Two 8x16x5 ball bearings carry an idler wheel on a 7.98 mm journal, and this piece keeps their inner rings 3.5 mm apart while a screw at the shaft's end clamps the stack with up to 2.5 kN. The inner rings are 10.6 mm across, the wheel's hub turns round the piece with a 14 mm bore, and hub, bearings and spacer are put together first and then slid onto the journal as one unit. Mud and water are near, and a year's robots take 100.

A plain sleeve would do the clamping, but not the assembly. Trapped between the bearings before the shaft is there, a 10.4 mm sleeve could drop 1.8 mm in the 14 mm bore and block the journal. So I leave a 13.6 mm collar round its middle, which holds it within 0.2 mm of centre. Once on the journal, the collar runs clear of the turning hub.

Both ends step down to noses 10.4 mm across and 0.5 mm long. They touch only the inner rings and keep the collar off the outer ones.

The bore is 8.1 mm, with 0.3 mm chamfers to lead the journal in. At the chamfered end, 2500 N on 25.5 mm² is 98 MPa, which 303 stainless takes without hardening. It machines easily, resists the wet and comes off the bar complete.

The part in FreeCAD (millimetres):

```python
"""Idler spacer."""

import FreeCAD as App
import Part
from FreeCAD import Vector

WEB = 12
IDLER_BEARING = (8, 16, 5, 10.6)  # 688-2RS
HUB_FLANGE = 1.5
HUB_L = HUB_FLANGE + WEB
IDLER_SPACER_D = 10.4
IDLER_COLLAR_D = 13.6
RING_NOSE = 0.5
IDLER_SPACER_L = HUB_L - 2 * IDLER_BEARING[2]


def broken(points):
    """The corners (r, z) of a turned outline; a third number chamfers that corner."""
    corners = []
    for before, point, after in zip([points[-1], *points], points, [*points[1:], points[0]]):
        here = Vector(point[0], 0, point[1])
        if len(point) == 2:
            corners.append(here)
        else:
            corners += [here + (Vector(other[0], 0, other[1]) - here).normalize() * point[2] for other in (before, after)]
    return corners


def half_section(points):
    """The face that is revolved about Z."""
    corners = broken(points)
    return Part.Face(Part.makePolygon(corners + [corners[0]]))


IDLER_SPACER_BORE = IDLER_BEARING[0] + 0.1
IDLER_SPACER_SECTION = [(IDLER_SPACER_BORE / 2, 0, 0.3), (IDLER_SPACER_D / 2, 0), (IDLER_SPACER_D / 2, RING_NOSE), (IDLER_COLLAR_D / 2, RING_NOSE, 0.2),
                        (IDLER_COLLAR_D / 2, IDLER_SPACER_L - RING_NOSE, 0.2), (IDLER_SPACER_D / 2, IDLER_SPACER_L - RING_NOSE), (IDLER_SPACER_D / 2, IDLER_SPACER_L),
                        (IDLER_SPACER_BORE / 2, IDLER_SPACER_L, 0.3)]

spacer = half_section(IDLER_SPACER_SECTION).revolve(Vector(0, 0, 0), Vector(0, 0, 1), 360)

result = spacer
Part.show(result)
```
